- Passes a fingertip's push from a small quadcopter's underside to a switch on the circuit board above.
- Datum: the button's axis, z from the ground.
- Switch: plunger 1.6 diameter, tip at z 19.0, pressed upward; 0.13 travel, 1.6 N.
- Belly: underside at z 8, with a finger dish 6 across. Hole 3.4 diameter, opening into a well at z 9.6.
- Well: 4.4 x 3.6 inside, with guiding walls up to z 17.5, widening slightly upward. It is open above until the board goes on.
- Gripping the body must not press the button, and no mix of tolerances may hold the switch down.
- It must not fall out or turn.
- 200,000 a year.

The switch sits 11 mm above the belly, so the button is mostly a stem. A solid one would be thick and sink in the mould; a cross of two 1.3 mm fins fills evenly and is guided by the well's walls up to z 17.5.

A 4.2 x 3.4 mm flange rests on the well's floor. It keeps the button in and, being oblong, stops it turning. Below it a 3.2 mm cap passes the hole with 0.1 mm a side. The cap's face ends at z 8.1, just inside the belly, so a hand round the body does not press it while a fingertip in the dish does.

The 1.5 mm tip stops at z 18.7. That leaves 0.3 mm of idle travel before the plunger, and a full press is 0.43 mm.

It is moulded in ABS. One flange corner is cut off for the gate, whose mark then touches nothing.

CAD program (FreeCAD, mm):

```python
"""Power button."""

import math

import FreeCAD as App
import Part
from FreeCAD import Vector

WALL = 1
DRAFT = 1
FILLET = 0.5
PLAY = 0.1  # a side, between mouldings
BELLY_Z = 8
FLOOR_Z = BELLY_Z + WALL
BOARD_Z = 21
SWITCH = (3.9, 2.9, 1.5)
PLUNGER_H = 0.5
BUTTON_D = 3.2
BUTTON_SUNK = 0.1
DISH_DEEP = 0.6
BUTTON_SEAT_Z = FLOOR_Z + DISH_DEEP
BUTTON_GAP = 0.3  # idle travel: no stack of tolerances holds the switch down
WELL_W, WELL_L, WELL_TOP = 4.4, 3.6, 17.5
BUTTON_FIN, BUTTON_FLAT = 1.3, 1.05  # one corner of its flange is cut off, for the gate


def lean(height, angle=DRAFT):
    """How far a drafted side moves in over a height."""
    return height * math.tan(math.radians(angle))


def prismatoid(lower, z0, upper, z1):
    """A solid with flat sides between two outlines of (x, y) corners."""
    a = [Vector(x, y, z0) for x, y in lower]
    b = [Vector(x, y, z1) for x, y in upper]
    rings = [a[::-1], b]
    for i in range(len(a)):
        j = (i + 1) % len(a)
        rings.append([a[i], a[j], b[j], b[i]])
    faces = [Part.Face(Part.makePolygon(ring + ring[:1])) for ring in rings]
    return Part.makeSolid(Part.makeShell(faces))


def oblong(x, y):
    """The corners of a centred rectangle, from its half sizes."""
    return [(-x, -y), (x, -y), (x, y), (-x, y)]


def drafted_oblong(x, y, z0, z1, angle=DRAFT):
    """A centred block, true to size at z0, with sides that lean in by angle up to z1."""
    inset = lean(z1 - z0, angle)
    return prismatoid(oblong(x, y), z0, oblong(x - inset, y - inset), z1)


across, along, fin = WELL_W / 2 - PLAY, WELL_L / 2 - PLAY, BUTTON_FIN / 2
tip_z = BOARD_Z - SWITCH[2] - PLUNGER_H - BUTTON_GAP
round_x, round_y = across - FILLET, along - FILLET  # centres of the flange's round corners


def flange_core(inset):
    """The flange's outline, moved in by inset, less the quarter discs of its round corners."""
    x, y = across - inset, along - inset
    shift = inset * (math.sqrt(2) - 1)
    return [
        (round_x, -y), (round_x, -round_y), (x, -round_y),
        (x, along - BUTTON_FLAT - shift), (across - BUTTON_FLAT - shift, y),
        (-round_x, y), (-round_x, round_y), (-x, round_y),
        (-x, -round_y), (-round_x, -round_y), (-round_x, -y),
    ]


head_z = BELLY_Z + BUTTON_SUNK
head_h = BUTTON_SEAT_Z - head_z
head = Part.makeCone(BUTTON_D / 2 - lean(head_h), BUTTON_D / 2, head_h, Vector(0, 0, head_z))
head = head.makeFillet(0.3, [e for e in head.Edges if e.BoundBox.ZMax < head_z + 0.01])

# rests on the well's floor
flange = [prismatoid(flange_core(lean(WALL)), BUTTON_SEAT_Z, flange_core(0), BUTTON_SEAT_Z + WALL)]
for x, y, turn in [(round_x, -round_y, -90), (-round_x, round_y, 90), (-round_x, -round_y, 180)]:
    centre = Vector(x, y, BUTTON_SEAT_Z)
    corner = Part.makeCone(FILLET - lean(WALL), FILLET, WALL, centre, Vector(0, 0, 1), 90)
    corner.rotate(centre, Vector(0, 0, 1), turn)
    flange.append(corner)
flange = flange[0].multiFuse(flange[1:]).removeSplitter()

fin_x = drafted_oblong(across - 0.05, fin, BUTTON_SEAT_Z + WALL, WELL_TOP, 0.5)
fin_y = drafted_oblong(fin, along - 0.05, BUTTON_SEAT_Z + WALL, WELL_TOP, 0.5)

tip_h = tip_z - WELL_TOP
tip = Part.makeCone(1.5 / 2, 1.5 / 2 - lean(tip_h, 2), tip_h, Vector(0, 0, WELL_TOP))

button = head.multiFuse([flange, fin_x, fin_y, tip]).removeSplitter()

result = button
Part.show(result)
```
